A plastic cover closes the foot of each tower on our tote robot, and its roof needs a screwing point on each side. Datum: the screw's axis, and the steel deck below. The underside of the roof is 156.5 mm above the deck; the roof is 3.5 mm thick with a 6.5 mm hole for an M5 screw from above. The deck has openings close by. What remains under the bracket is a strip of steel from 6 to 32 mm inboard of the axis. A sheet-metal housing stands 35 mm inboard, and the cover's own wall is 28 mm outboard. Someone may lean on the cover: allow 100 N down at the screw, or 50 N sideways. Left and right sides both need one, 1,200 pieces a year in all.

The screw hangs over an opening, so the foot has to stand inboard and the top reach out to it. One bend does that: an upright 156.5 mm high and a 38 mm top flange, 30 mm wide, laser-cut and folded from 5 mm S235, then welded to the deck.

The upright's faces lie 21 and 26 mm inboard of the screw, which leaves deck on both sides for a weld. The flange runs 12 mm past the screw and stops 16 mm short of the cover's wall.

5 mm gives the M5 thread one diameter of depth without a nut. Sideways, 50 N × 156.5 mm on a 30 × 5 mm section is 63 MPa, and the top moves about 1 mm. The 100 N downward load bends it far less. The bracket is symmetrical about its middle, so it fits either side.

The part in build123d (millimetres):

```python
"""Cover bracket."""

from build123d import *

SEAM_Z = 183
BASE_TOP = 343
ABS_T = 3.5
LUG_T = 5
UP = (0, 0, 1)
RIGHT = (1, 0, 0)
BACK = (0, 1, 0)
UNDER = (Align.CENTER, Align.CENTER, Align.MAX)
CUT = Mode.SUBTRACT


def at(x, y, z, way=UP, across=None):
    """A place whose z points along way."""
    return Location(Plane((x, y, z), across or (BACK if abs(way[0]) > 0.9 else RIGHT), way))


def plane_y(y=0):
    """For a sketch in x and z at that y; it extrudes toward -y."""
    return Plane.XZ.offset(-y)


def outline(*corners):
    """A face through corners (x, y) or (x, y, radius)."""
    with BuildSketch() as shape:
        Polygon(*[c[:2] for c in corners], align=None)
        for x, y, radius in (c for c in corners if len(c) == 3):
            fillet(shape.vertices().sort_by_distance((x, y, 0))[0], radius)
    return shape.sketch


def beside(path, t):
    """The path moved t to its left."""
    runs = [(Vector(*b) - Vector(*a)).normalized() for a, b in zip(path, path[1:])]
    lefts = [Vector(-r.Y, r.X) for r in runs]
    mitres = [lefts[0], *((a + b) / (1 + a.dot(b)) for a, b in zip(lefts, lefts[1:])), lefts[-1]]
    return [(x + m.X * t, y + m.Y * t) for (x, y), m in zip(path, mitres)]


def bent(path, t, r=None):
    """The section of sheet t thick that lies on the left of a path, with bends of inner radius r."""
    r, other = r or t, beside(path, t)
    lefts = [(b[0] - a[0]) * (c[1] - b[1]) > (b[1] - a[1]) * (c[0] - b[0]) for a, b, c in zip(path, path[1:], path[2:])]
    near = [(*p, r + t * left) for p, left in zip(path[1:], lefts)]
    far = [(*p, r + t * (not left)) for p, left in zip(other[1:], lefts)]
    return outline(path[0], *near, path[-1], other[-1], *reversed(far), other[0])


def holes(d, depth, places):
    """Holes that go in from each place, against its z."""
    with Locations(*places):
        Cylinder(d / 2, depth, align=UNDER, mode=CUT)


BASE_UNDER = BASE_TOP - ABS_T

top = BASE_UNDER - SEAM_Z
with BuildPart() as bracket:
    with BuildSketch(plane_y()):
        add(bent([(12, top), (-26, top), (-26, 0)], LUG_T))
    extrude(amount=15, both=True)
    holes(5, LUG_T, [at(0, 0, top)])

result = bracket.part
```
